Needed: the end fitting that joins a sensor head's water tube to a miniature face-seal coupling inside a vacuum chamber.

- Coupling side: head of 9 mm diameter, bore of 2.6 mm. The coupling brings a metal gasket, which the fitting must seal against, and a split nut that closes round a 5.8 mm neck and pulls on the back of the head.
- Tube side: 304L tube, 4 mm outside, 0.5 mm wall. It belongs to a frame that is brazed in a furnace before the fitting goes on.
- Water at 4 bar and 0.2 l/min; particles of 2 mm must pass.
- Helium leak below 1e-9 mbar l/s, with vacuum outside and a dry bake at 130 °C. No rubber.
- The joint is opened and remade with a new gasket.
- Two per head, 600 a year.

A metal gasket seals only where the pressure on it is high, so the sealing end is a narrow bead. The 7.5 mm nose is rounded at 1 mm outside and coned at 90 degrees inside, from 5 mm down to the bore. Between them stays a flat ring only 0.25 mm wide.

The bead must also stay harder than the gasket. I turn the gland from cold-drawn 316L bar, since annealed bar is soft from the start, and weld it on after the furnace, which would anneal it. A 12 mm stub keeps the weld 19.5 mm from the bead.

The stub is 4 mm outside and 3 mm inside, the same as the tube, so both edges melt evenly in a butt weld. Beyond it the bore narrows to the coupling's 2.6 mm, still wider than the 2 mm particles.

The neck is 5.8 mm thick and 3.5 mm long. The 2.5 mm thick head has both edges bevelled by 0.5 mm, which leaves the nut a ring from 5.8 to 8 mm to pull on.

The model, in build123d:

```python
"""Gland."""

from build123d import *

EDGE = 0.3  # edge break
TUBE_D = 4
TUBE_WALL = 0.5
GLAND_BORE, GLAND_MOUTH_D, GLAND_BEAD_R = 2.6, 5, 1  # miniature face seal; gasket and split nut belong to the chamber's coupling
GLAND_STEPS, GLAND_BEVEL = [(TUBE_D, 12), (5.8, 3.5), (9, 2.5), (7.5, 1.5)], 0.5  # weld stub, neck, head, nose
GLAND_L = sum(length for _, length in GLAND_STEPS)
UP = (Align.CENTER, Align.CENTER, Align.MIN)


def stepped(steps, z=0):
    """A round body of (diameter, length) steps, rising from z."""
    with BuildPart(mode=Mode.PRIVATE) as body:
        for d, length in steps:
            with Locations((0, 0, z)):
                Cylinder(d / 2, length, align=UP)
            z += length
    return body.part


def holes(places, d, z, length):
    """Takes upright holes out of the piece being built, rising from z."""
    plug = stepped([(d, length)], z)
    with Locations(*places):
        add(plug, mode=Mode.SUBTRACT)


def rims(body, d):
    """The circular edges of one diameter, from the lowest up."""
    return body.edges().filter_by(GeomType.CIRCLE).filter_by(lambda e: abs(2 * e.radius - d) < 1e-4).sort_by(Axis.Z)


(_, stub_l), (neck_d, _), (head_d, _), (nose_d, _) = GLAND_STEPS
with BuildPart() as gland:
    add(stepped(GLAND_STEPS))
    chamfer(rims(gland, neck_d)[0], EDGE)
    chamfer(rims(gland, head_d), GLAND_BEVEL)
    fillet(rims(gland, nose_d)[-1], GLAND_BEAD_R)
    with Locations((0, 0, GLAND_L)):
        CounterSinkHole(GLAND_BORE / 2, GLAND_MOUTH_D / 2, counter_sink_angle=90)
    holes([(0, 0)], TUBE_D - 2 * TUBE_WALL, 0, stub_l)

result = gland.part
```
